- Closes the front of the ankle drive's can in an artificial leg, and holds the thrust bearings in it.
- Datum: front face of the bearings' outer ring; lengths run forward.
- Outer ring: 42 mm outside. It must be clamped near its rim only.
- Can: threaded M44 × 1 from 2 to 8.5, where the can ends.
- A nut flange, 29 mm across, turns in front of the bearing, up to 3 from the datum.
- A 12 mm ball screw slides out through the middle. It needs a felt wiper of 12 × 18 × 3 mm against dust and splashes.
- Load: at push-off the bearing presses forward with 3.1 kN.
- Fitted and removed with a pin spanner.
- Nothing may stand out beyond the can's end.
- 150 a year.

The bearing's thrust comes in near the rim and should go straight into the can. So a narrow ring, from 38 to 41.6 mm across, presses on the outer ring, right beside the M44 × 1 thread. The front wall then hardly bends.

The thread is 6.5 mm long and fills the can's own. A little low-strength thread locker keeps it from working loose, and still lets the spanner undo it. Behind the front wall a recess 4 mm deep clears the turning flange by 1 mm.

The front wall is 4.5 mm thick. It holds the felt wiper in an 18 mm seat, 3 mm deep, and a 1.5 mm lip behind keeps the felt from being drawn in. The lip's hole is 13.5 mm, 0.75 mm clear of the screw all round. Two blind 4 mm holes, 30 mm apart, take the spanner, so nothing stands out in front.

All but those two holes is round, so the cap is turned from 7075-T6 bar. Black anodising suits its exposed face.

The model, in FreeCAD:

```python
"""Actuator cap. The brief's datum, the front face of the bearings' outer ring, lies at z = -46, and forward is -z."""

import math
import FreeCAD as App
import Part
from FreeCAD import Vector

LEAD_IN = 0.4
CAN_FRONT = -54.5
CAN_THREAD = 44
THRUST_Z = -46
SCREW_D = 12
WIPER, SPANNER_R = (12, 18, 3), 15


def chamfered(section):
    """A turned section (radius, z) with the corners cut that carry a third number."""
    points = []
    for before, (r, z, *cut), after in zip(section[-1:] + section[:-1], section, section[1:] + section[:1]):
        for other in (before, after) if cut else ():
            share = cut[0] / math.hypot(other[0] - r, other[1] - z)
            points.append((r + (other[0] - r) * share, z + (other[1] - z) * share))
        points += [] if cut else [(r, z)]
    return points


def lathe(section):
    points = [Vector(r, 0, z) for r, z in chamfered(section)]
    face = Part.Face(Part.makePolygon(points + points[:1]))
    return face.revolve(Vector(0, 0, 0), Z, 360)


Z = Vector(0, 0, 1)
FRONT_CAP_SECTION = [
    (WIPER[1] / 2, CAN_FRONT, LEAD_IN), (CAN_THREAD / 2, CAN_FRONT, 0.7), (CAN_THREAD / 2, THRUST_Z - 2, 0.7), (20.8, THRUST_Z - 2), (20.8, THRUST_Z), (19, THRUST_Z), (19, THRUST_Z - 4),
    (SCREW_D / 2 + 0.75, THRUST_Z - 4), (SCREW_D / 2 + 0.75, CAN_FRONT + WIPER[2]), (WIPER[1] / 2, CAN_FRONT + WIPER[2])]

cap = lathe(FRONT_CAP_SECTION)
for x in (-SPANNER_R, SPANNER_R):  # for a pin spanner
    cap = cap.cut(Part.makeCylinder(4 / 2, 3, Vector(x, 0, CAN_FRONT), Z))

result = cap
Part.show(result)
```
